Two small screw caps on a rescue buoy each carry a swinging loop; on one of them a pull strap hangs from it.

- Cap: 20 mm in diameter. Two blind holes, 1.8 mm in diameter and 3 mm deep, face each other across it. They are the datum.
- The cap's end lies 2.5 mm beyond the holes' axis, with a 1 mm chamfer round its edge.
- The loop must swing past the cap's edge to either side.
- Strap: webbing, 15 mm wide and 1.2 mm thick, folded round the loop and lying flat.
- Load: 20 N in normal use. If the strap snags and is pulled hard, the loop must give way and leave the cap in place.
- Fitted by hand after the cap is finished.
- Salt water and sand.
- 1,200 a year.

One piece of 1.6 mm stainless 316 wire, bent to a D, is both hinge and loop. It turns freely in the 1.8 mm holes and needs no other part. It is bent slightly open, then closed into the cap with pliers. Its ends reach 2.7 mm into the holes.

The legs stand 25 mm apart between centres, which leaves 1.7 mm beside the cap. The crossbar is 13 mm from the hinge (`BAIL_DROP`), for the strap's sake. The cap's edge reaches 10.1 mm from the hinge, and the strap's fold lays 1.2 mm of webbing on the bar's inner side. That leaves the webbing about 0.9 mm, of which the play in the holes can take 0.1 mm. At 11 mm the bare wire would just pass, but the webbing would foul the edge by 1.1 mm. Corner radii of 5 mm leave 15 mm of straight bar, the strap's own width.

At 20 N the middle of the bar sees 10 N × 6.25 mm on a section modulus of 0.40 mm³, or 155 MPa, below the yield of soft 316. A hard pull goes well past that: the wire bends, the ends leave their holes, and the cap stays on. The force at which it opens is to be tested.

CAD program (CadQuery, mm):

```python
"""Bail. A wire D, closed into the two holes with pliers; it hangs toward -z."""

import cadquery as cq

CAP_D = 20
PIVOT_DEEP = 3
BAIL_WIRE, BAIL_HALF, BAIL_DROP, BAIL_R = 1.6, 12.5, 13, (2, 5)  # the drop lets the strap's fold pass the cap's edge
BAIL_END = CAP_D / 2 - PIVOT_DEEP + 0.3

top_r, bottom_r = BAIL_R

line = (
    cq.Workplane("XZ")
    .moveTo(BAIL_END, 0)
    .lineTo(BAIL_HALF - top_r, 0)
    .tangentArcPoint((top_r, -top_r))
    .lineTo(BAIL_HALF, -BAIL_DROP + bottom_r)
    .tangentArcPoint((-bottom_r, -bottom_r))
    .lineTo(-BAIL_HALF + bottom_r, -BAIL_DROP)
    .tangentArcPoint((-bottom_r, bottom_r))
    .lineTo(-BAIL_HALF, -top_r)
    .tangentArcPoint((top_r, top_r))
    .lineTo(-BAIL_END, 0)
    .wire()
)

bail = cq.Workplane("YZ", origin=(BAIL_END, 0, 0)).circle(BAIL_WIRE / 2).sweep(line)

result = bail
```
